This part joins an unmanned helicopter's tail boom to its body frame. The boom's axis is the datum.

- Ahead: two horizontal cross members, 73 mm above and below the axis, with M6 screws 70 mm to each side.
- Behind: the boom, 157 mm outside, whose end ring has a spigot of 99.6 mm and six M6 threads on a 64 mm radius, the first level with the axis.
- The tail drive shaft and a cable pass through the middle.
- A hard landing bends the joint with 200 N m. The rotor shakes it at 15.8 Hz, so stiffness matters more than strength.
- Two toggle switches, 90 mm either side of the axis, worked from behind: body 13 × 13 × 12 mm, neck M6 × 10, nut 3.2 mm thick.
- The body's skin ends at its rim: about 240 wide, 99 above and 109 below the axis, with rounded corners.
- Ten a year, used outdoors.

Stiffness sets the thickness. The boom's screws sit 64 mm from the axis and the frame's about 101 mm, so the plate between them has to bend before the boom can rock. Bending stiffness grows with the cube of thickness, and 12 mm of 6061-T6 is well beyond what strength asks: 200 N m over 146 mm is 685 N a screw.

A flat plate does the whole job. It is laser-cut to the skin's end outline, so its edge carries the body's shape on. A 100 mm bore centres the boom's spigot and lets shaft and cable through. The screw holes are drilled at 6.6 mm.

A switch neck of 10 mm can't pass 12 mm of plate. So each switch sits in a pocket from the front, 20 mm wide to clear the body's corners and 6 mm deep. That leaves 6 mm of plate and 4 mm of thread for the nut.

CAD program (build123d, mm):

```python
"""Rear bulkhead. Drawn flat about the boom's axis: x to starboard, y up."""

import math
from functools import cache
from build123d import *

DRIVE_Z = 875
POD_END = 322
POD_ROWS = [
    ((-896, 512), (-896, 16, 510), (-896, 17, 506), (-896, 17, 502), (-896, 15, 495), (-896, 10, 488), (-896, 486), 10),
    ((-894, 560), (-886, 84, 554), (-883, 90, 540), (-882, 86, 524), (-886, 56, 486), (-888, 30, 460), (-891, 455), 10),
    ((-853, 635), (-838, 134, 626), (-832, 139, 612), (-827, 138, 596), (-832, 112, 500), (-842, 52, 428), (-846, 420), 15),
    ((-797, 728), (-775, 178, 708), (-769, 184, 696), (-763, 185, 682), (-760, 152, 505), (-770, 70, 410), (-770, 402), 15),
    ((-737, 797), (-710, 203, 774), (-703, 211, 766), (-697, 214, 757), (-685, 180, 505), (-690, 84, 396), (-690, 388), 15),
    ((-700, 830), (-676, 198, 808), (-668, 209, 797), (-660, 218, 782), (-615, 197, 502), (-620, 98, 386), (-620, 377), 15),
    ((-600, 905), (-580, 168, 886), (-565, 197, 820), (-560, 233, 745), (-505, 214, 502), (-500, 108, 384), (-500, 374), 15),
    ((-470, 970), (-460, 148, 953), (-450, 183, 850), (-450, 242, 720), (-370, 224, 510), (-340, 112, 402), (-340, 392), 20),
    ((-350, 1008), (-345, 138, 993), (-350, 172, 880), (-360, 243, 708), (-230, 226, 525), (-170, 120, 440), (-158, 428), 35),
    ((-270, 1023), (-268, 134, 1008), (-280, 168, 900), (-290, 240, 712), (-178, 226, 585), (-137, 186, 510), (-120, 495), 45),
    ((-215, 1027), (-212, 132, 1013), (-220, 167, 915), (-238, 234, 728), (-175, 226, 652), (-142, 208, 622), (-124, 612), 45),
    ((-180, 1060), (-170, 124, 1050), (-165, 166, 925), (-190, 224, 752), (-150, 217, 710), (-120, 200, 700), (-106, 688), 45),
    ((-150, 1094), (-138, 118, 1087), (-110, 167, 930), (-130, 210, 782), (-97, 199, 760), (-68, 183, 745), (-60, 731), 45),
    ((-90, 1097), (-85, 124, 1089), (-40, 166, 935), (-45, 190, 815), (-15, 178, 786), (0, 164, 759), (0, 748), 45),
    ((100, 1096), (100, 128, 1088), (90, 157, 940), (90, 162, 865), (100, 158, 805), (100, 148, 768), (100, 758), 45),
    ((172, 1093), (163, 126, 1086), (165, 148, 935), (165, 149, 865), (165, 147, 810), (165, 140, 771), (165, 761), 45),
    ((205, 1015), (198, 128, 1006), (205, 141, 925), (205, 142, 865), (205, 140, 812), (205, 135, 772), (205, 762), 45),
    ((250, 992), (248, 127, 984), (250, 133, 920), (250, 134, 865), (250, 133, 814), (250, 128, 772), (250, 763), 45),
    ((322, 976), (322, 116, 968), (322, 120, 915), (322, 120, 865), (322, 120, 815), (322, 116, 772), (322, 764), 45),
]
SHOULDER_SOFT, CHINE_SOFT = 30, 25
BAR = 16
BAR_HOLE_Y = 70
BULKHEAD_T = 12
BULKHEAD_BARS = [(POD_END - BAR / 2, DRIVE_Z + z) for z in (-73, 73)]
SWITCH_Y, SWITCH_POCKET_D, SWITCH_SEAT = 90, 20, 6  # engine stop to port, master switch to starboard, each let into the bulkhead from inside
BOOM_BOLT_R, BOOM_PILOT = 64, 100
CLEAR = {3: 3.4, 4: 4.5, 5: 5.5, 6: 6.6, 8: 9, 10: 11}
Z = Vector(0, 0, 1)
ON_BASE = (Align.CENTER, Align.CENTER, Align.MIN)


def aim(at, way, across=None):
    """The place at a point whose z runs along way."""
    return Plane(origin=at, x_dir=across, z_dir=way).location


def circle_of(r, count, z=0, start=0):
    return [(r * math.cos(a), r * math.sin(a), z) for a in (math.radians(start + 360 * k / count) for k in range(count))]


def holes(d, depth, spots, way=-Z):
    with Locations(*[aim(spot, way) for spot in spots]):
        Cylinder(d / 2, depth, align=ON_BASE, mode=Mode.SUBTRACT)


def faired(points, steps, closed=False):
    """Points on the smooth curve that a batten takes inside the given ones."""
    p = [points[-1], *points, *points[:2]] if closed else [points[0] * 2 - points[1], *points, points[-1] * 2 - points[-2]]
    out = [(a * (1 - t) ** 3 + b * (3 * t**3 - 6 * t * t + 4) + c * (3 * t + 3 * t * t - 3 * t**3 + 1) + d * t**3) / 6
           for a, b, c, d in zip(p, p[1:], p[2:], p[3:]) for t in (k / steps for k in range(steps))]
    return out if closed else [*out, points[-1]]


@cache
def pod_lines():
    """The pod's sections as points, and the outward direction at each."""
    rings = []
    for crown, *side, keel, soft in POD_ROWS:
        key = [Vector(crown[0], 0, crown[1]), *map(Vector, side), Vector(keel[0], 0, keel[1])]
        half = [key[0]]
        for k, blend in enumerate((SHOULDER_SOFT, 0, soft, 0, CHINE_SOFT), 1):
            near = [key[k] + (key[n] - key[k]) * min(blend / (key[n] - key[k]).length, 0.5) for n in (k - 1, k + 1)]
            half += [near[0], key[k], near[1]] if blend else [key[k]]
        rings.append(faired([*half, key[-1], *(Vector(p.X, -p.Y, p.Z) for p in half[:0:-1])], 2, closed=True))
    grid = list(zip(*(faired(line, 3) for line in zip(*rings))))
    last, count = len(grid) - 1, len(grid[0])
    outward = [[(grid[min(i + 1, last)][j] - grid[max(i - 1, 0)][j]).cross(grid[i][(j + 1) % count] - grid[i][j - 1]).normalized() for j in range(count)] for i in range(last + 1)]
    outward[0] = [Vector(-1, 0, 0)] * count
    outward[-1] = [Vector(0, n.Y, n.Z) / (1 - n.X**2) for n in outward[-1]]
    return grid, outward


def switch_spots(z=0):
    return [(y, 0, z) for y in (-SWITCH_Y, SWITCH_Y)]


def bulkhead_holes():
    return [*circle_of(BOOM_BOLT_R, 6), *switch_spots(), *[(y, z - DRIVE_Z, 0) for y in (-BAR_HOLE_Y, BAR_HOLE_Y) for _, z in BULKHEAD_BARS]]


with BuildPart() as plate:
    with BuildSketch():
        with BuildLine():
            Spline(*[(p.Y, p.Z - DRIVE_Z) for p in pod_lines()[0][-1]], periodic=True)
        make_face()
        Circle(BOOM_PILOT / 2, mode=Mode.SUBTRACT)
    extrude(amount=BULKHEAD_T)
    holes(CLEAR[6], BULKHEAD_T, bulkhead_holes(), Z)
    holes(SWITCH_POCKET_D, SWITCH_SEAT, switch_spots(), Z)

result = plate.part
```
